A glossy black band runs up the front of a delivery robot. This part continues it over the front edge of the white roof. It must come away with the roof, which lifts off for service.

Datum: the roof's lower front edge, on the centre line.

- The band below is 5 mm thick and 248 mm wide at its top, which ends 0.5 mm under the datum. Its back is in line with the roof's front face.
- The roof rises almost upright for 8 mm, leans back at 43 degrees from the vertical until it is 30.7 mm high, and is then level. Its edges are rounded by 6 mm.
- A stop button with a 30 mm collar stands on the roof, 218 mm behind the datum, and must stay free all round.
- It is fixed without visible screws, and is wiped with disinfectant.
- 150 a year.

The part has to look like one piece with the band below, so it takes the same thickness and width: black acrylic, 5 mm thick and 248 wide. The blank is cut by laser and bent hot over a form, which at 150 a year costs one simple block.

Cutting and bending leave stress in the acrylic, and a disinfectant with alcohol crazes it there. So the panel is of cast sheet and is annealed after bending, two hours at 80 °C with slow cooling, which takes most of the stress out.

Two bends follow the roof: upright for about 8 mm, back along the slope, then level. The inside radius is 5 mm. That is tighter than the roof's 6 mm edges, so the panel doesn't ride up on them, and it lies on the flats, where tape holds it. The shape leaves 0.15 mm for tape on the level part but 0.5 mm on the slope, so the slope takes a thicker tape of 0.5 mm. The wider gap comes from the roof's front, which leans back 0.42 mm over its 8 mm, and from the panel's lower bend, which lies 0.3 mm higher than the roof's: 0.42 × cos 43° + 0.3 × sin 43° = 0.51 mm. The upright end has none: its foot touches the roof's lower edge.

It starts level with the roof's lower edge, not below it. The joint to the band thus falls on the seam between roof and cabinet, and the roof lifts off without disturbing the band.

On the level part it ends 130 mm behind the front, over 70 mm short of the button's collar. The two rear corners are rounded by 26 mm.

The part in FreeCAD (millimetres):

```python
"""Roof panel. The black panel's upper end, bent hot and taped on the roof, so that the roof lifts off.
Cast acrylic, annealed after bending, so that disinfectant doesn't craze it.

The origin is on the floor under the robot's centre, with the front at -x and z upward. The roof's lower front edge is at x = -410, z = 1206.5.
"""

import math
import FreeCAD as App
import Part
from FreeCAD import Vector

NEAR = Vector(0, -1, 0)
ROOF_T = 2.7
LENGTH = 820
ROOF_Z = 1206.5
ROOF_H = 28 + ROOF_T
ROOF_BAND = 8
ROOF_SLOPE = 43
ROOF_TOP = ROOF_Z + ROOF_H
PANEL_T = 5
PANEL_W1 = 248
PANEL_R = 26
PANEL_END_X, PANEL_TAPE = -280, 0.15


def beside(points, t):
    """The line that runs t to the left of a line of straights."""
    lefts = [NEAR.cross(b - a).normalize() for a, b in zip(points, points[1:])]
    return [p + (a + b) * (t / (1 + a.dot(b))) for p, a, b in zip(points, lefts[:1] + lefts, lefts + lefts[-1:])]


def folded(points, t, width):
    """A bent sheet that lies to the left of points, which turn right; inside radii of one thickness."""
    right, left = points, beside(points, t)
    section = Part.Face(Part.makePolygon(right + left[::-1] + right[:1]))
    sheet = section.translated(Vector(0, -width / 2, 0)).extrude(Vector(0, width, 0))
    for corners, radius in [(right[1:-1], t), (left[1:-1], 2 * t)]:
        bends = [e for e in sheet.Edges if any(e.CenterOfMass.distanceToPoint(p) < 0.01 for p in corners)]
        sheet = sheet.makeFillet(radius, bends)
    return sheet


x, top, knee = -LENGTH / 2, ROOF_TOP + PANEL_TAPE, ROOF_Z + ROOF_BAND + 2 * PANEL_TAPE
line = [
    Vector(x, 0, ROOF_Z),
    Vector(x, 0, knee),
    Vector(x + (top - knee) * math.tan(math.radians(ROOF_SLOPE)), 0, top),
    Vector(PANEL_END_X, 0, top),
]
panel = folded(line, PANEL_T, PANEL_W1)
corners = [e for e in panel.Edges if e.CenterOfMass.x > PANEL_END_X - 0.01 and abs(e.Length - PANEL_T) < 0.01]
panel = panel.makeFillet(PANEL_R, corners)

result = panel
Part.show(result)
```
